Where a spray gun's needle leaves the paint chamber it needs a seal. The needle is 3 mm, ground, and slides about 3 mm at each pull, a million times.

Datum: the point where the housing's plain 6.3 mm bore ends, towards the paint. There the bore closes in a 118° drill cone to a 3.3 mm hole for the needle. Behind the datum the bore stays plain for 3.5 mm, and then an M7x0.75 thread begins. A hollow screw in that thread presses on the seal with a flat end, and can follow it by 1 mm as it wears.

The seal goes in from the side through a 19 mm long opening, before the needle. It sees paint at the head of a small cup, and every kind of thinner. Make 20,000 a year.

PTFE stands the thinners and slides on a ground needle without oil. It also creeps, which here is useful: the screw can squeeze it onto both needle and bore, and take up wear later.

The seal is a plain bush, turned from rod, since a shape this simple needs no mould. It is 6.3 mm outside and 3 mm inside, with no clearance on either, so light pressure is enough to close it.

The cylindrical part is 3.5 mm long. It fills the plain bore and stays out of the thread, and the screw bears on it from the start. The front is coned like the drill point it sits in, down to 3.5 mm. Pressed into that cone, the PTFE is driven inwards against the needle. The whole bush is about 4.3 mm long and passes the side opening easily.

CAD program (FreeCAD, mm):

```python
"""Packing. z = 0 is the end that the screw presses on, and z points towards the paint; the datum is at z = 3.5."""

import FreeCAD as App
import Part
from FreeCAD import Vector

POINT = 0.3  # height of a 118 degree drill point over its diameter
NEEDLE_HOLE = (3.3, 21.5)
PACKING_BORE = (6.3, 59)
WIRE = 3  # diameter of the needle
PACKING_L = 3.5

# drawn before the packing screw squeezes it onto needle and bore
d, nose = PACKING_BORE[0], NEEDLE_HOLE[0] + 0.2
high = PACKING_L + POINT * (d - nose)

body = Part.makeCylinder(d / 2, PACKING_L)
tip = Part.makeCone(d / 2, nose / 2, high - PACKING_L, Vector(0, 0, PACKING_L))
bore = Part.makeCylinder(WIRE / 2, high + 2, Vector(0, 0, -1))

result = body.fuse(tip).cut(bore).removeSplitter()
Part.show(result)
```
